The slide moves 75 mm for each turn of its shaft, and this pulley sets that figure. It drives an HTD 5M belt, 15 mm wide, whose teeth are 2.06 mm high and 2.9 mm wide.

It sits on a steel barrel, 14.03 mm in diameter and 20.8 mm long between two shoulders. From 1 to 7 mm to one side of its middle, the barrel has a fine straight knurl, 0.05 mm proud, which cuts its own splines in the pulley. The pulley is pressed on from the plain side. A flange at each end takes 2.35 mm of that length, with its face against the pulley. The housing round it is bored to 29 mm.

The shaft brings up to 2 N m at stall, in both directions, and 800 rpm. At rest the belt's two runs pull with 200 N each. Nothing may work loose, since nobody can reach it without opening the end block. Quantity: 1,600 a year.

Fifteen teeth at 5 mm pitch give the 75 mm, and a pitch diameter of 23.87 mm. The barrel leaves 20.8 − 2 × 2.35 = 16.1 mm between the flanges, so the pulley is 16 mm wide and the belt has 0.5 mm on each side.

Toothed bar in 6061-T6 already has the grooves. At 1,600 a year that saves cutting teeth, and sawing, facing and boring give the rest of the shape. The grooves are 2.16 mm deep and 3.05 mm wide, a little more than the belt's tooth, with their edges rounded by 0.45 mm.

The bore is 14 H7, a press fit on the barrel. Under the grooves the wall is 9.2 − 7 = 2.2 mm, which leaves no depth for a keyway. A bore at the top of H7, 14.018 mm, leaves the press fit only 0.012 mm of interference, and roughness and warmth can take most of that. So the press fit centres the pulley, and the knurl carries the torque. It bites 0.012 / 2 + 0.05 = 0.056 mm deep over 6 mm, and even at a pitch of 1 mm it has 44 ridges. At 8 N m, four times the stall torque, the force at the bore is 8,000 / 7 = 1,143 N, and the ridges press on the aluminium with 1,143 / (44 × 0.056 × 6) = 77 N/mm². 6061-T6 yields at about 270 N/mm², so the knurl holds. A 0.3 mm chamfer at both ends of the bore starts it on the barrel.

CAD program (CadQuery, mm):

```python
"""Pulley."""

import math
import cadquery as cq

LEAD_IN = 0.3
BELT_PITCH = 5
BELT_LAND = 0.57
TEETH, PULLEY_W, GROOVE_W, GROOVE_DEEP, GROOVE_TIP = 15, 16, 3.05, 2.16, 0.45
LEAD = TEETH * BELT_PITCH
PITCH_R = LEAD / (2 * math.pi)
PULLEY_R = PITCH_R - BELT_LAND
HUB_BORE = 14  # H7, in pulley and flanges


def toothed_bar():
    """HTD 5M toothed bar, with a tooth on +x."""
    grooves = (
        cq.Workplane("XY")
        .polarArray(PULLEY_R, 180 / TEETH, 360, TEETH)
        .slot2D(2 * GROOVE_DEEP, GROOVE_W)
        .extrude(PULLEY_W / 2, both=True)
    )
    return (
        cq.Workplane("XY")
        .circle(PULLEY_R)
        .extrude(PULLEY_W / 2, both=True)
        .cut(grooves)
        .edges("|Z")
        .filter(lambda e: math.hypot(e.Center().x, e.Center().y) > PULLEY_R - 0.01 and abs(e.Center().y) > 0.01)
        .fillet(GROOVE_TIP)
    )


pulley = (
    toothed_bar()
    .faces(">Z")
    .workplane(origin=(0, 0, 0))
    .hole(HUB_BORE)
    .edges("%CIRCLE")
    .filter(lambda e: abs(e.radius() - HUB_BORE / 2) < 0.01)
    .chamfer(LEAD_IN)
)

result = pulley
```
